The impeller of a sprayer pump is moulded in glass-filled nylon and needs a core that joins it to the shaft and passes on 18 N m and a pull of 2 kN towards the inlet. Forwards from the shaft's shoulder, which is 15.3 mm across, the core fits a 12.67 mm nose that ends at 17.5 mm; a 3/8-24 nut, 15.9 mm across flats and tightened to 12 N m, seats at 20 mm, and a Woodruff key 3.18 mm wide and about 12 mm long, centred at 10 mm, stands 7.94 mm from the axis. Core and nylon together may fill 28 mm diameter from 3 to 19 mm, a rubber seal washer rests on the rear face, and everything is wetted by water, pesticide or fertiliser at up to 60 °C in 4,000 pumps a year.

Nylon alone would not hold here. The nut pulls with about 12,000 / (0.2 × 9.5) = 6.3 kN, which is 120 MPa on the shoulder's 52 mm², and nylon would creep until the nut was loose. The key pushes with 18,000 / 7.1 = 2.5 kN on 12 × 1.6 mm, or about 130 MPa. So the core is metal, turned from 303 stainless, which resists the liquid and cuts well, and the nylon is moulded round it.

It is 20 mm long, 2.5 mm more than the nose, so the nut clamps the hub and not the step of the shaft. The 22 mm outside gives the nut a full seat, keeps about 2 mm of steel over the keyway at its thinnest and leaves 3 mm for the nylon.

A groove 2 mm wide and 0.75 mm deep fills with nylon and takes the pull: 2,000 / 50 = 40 MPa on its side. A knurl, called out as a note on the plain outside, stops the nylon turning.

The part in OpenSCAD (millimetres):

```openscad
// Impeller hub. Grooved, to key it in the moulding.
// Note: knurl the plain outside where the nylon covers it; the knurl is not modelled.
// z = 0 is the rear face, on the shaft's shoulder; forwards, to the nut, is -Z.

$fn = 96;

NOSE_D = 12.7;
HUB_D = 22;
HUB_L = 20;
KEY_W = 3.18;
KEYWAY_X = 8.1;
HUB_GROOVE = [HUB_D - 1.5, -8.5, 2];  // floor diameter, low side, width

eps = 0.01;

module ring(outside, bore, height, z = 0) {
    translate([0, 0, z])
        linear_extrude(height)
            difference() {
                circle(d = outside);
                circle(d = bore);
            }
}

difference() {
    ring(HUB_D, NOSE_D, HUB_L, -HUB_L);
    ring(HUB_D + 2 * eps, HUB_GROOVE[0], HUB_GROOVE[2], HUB_GROOVE[1]);
    translate([0, -KEY_W / 2, -HUB_L - eps])
        cube([KEYWAY_X, KEY_W, HUB_L + 2 * eps]);
}
```
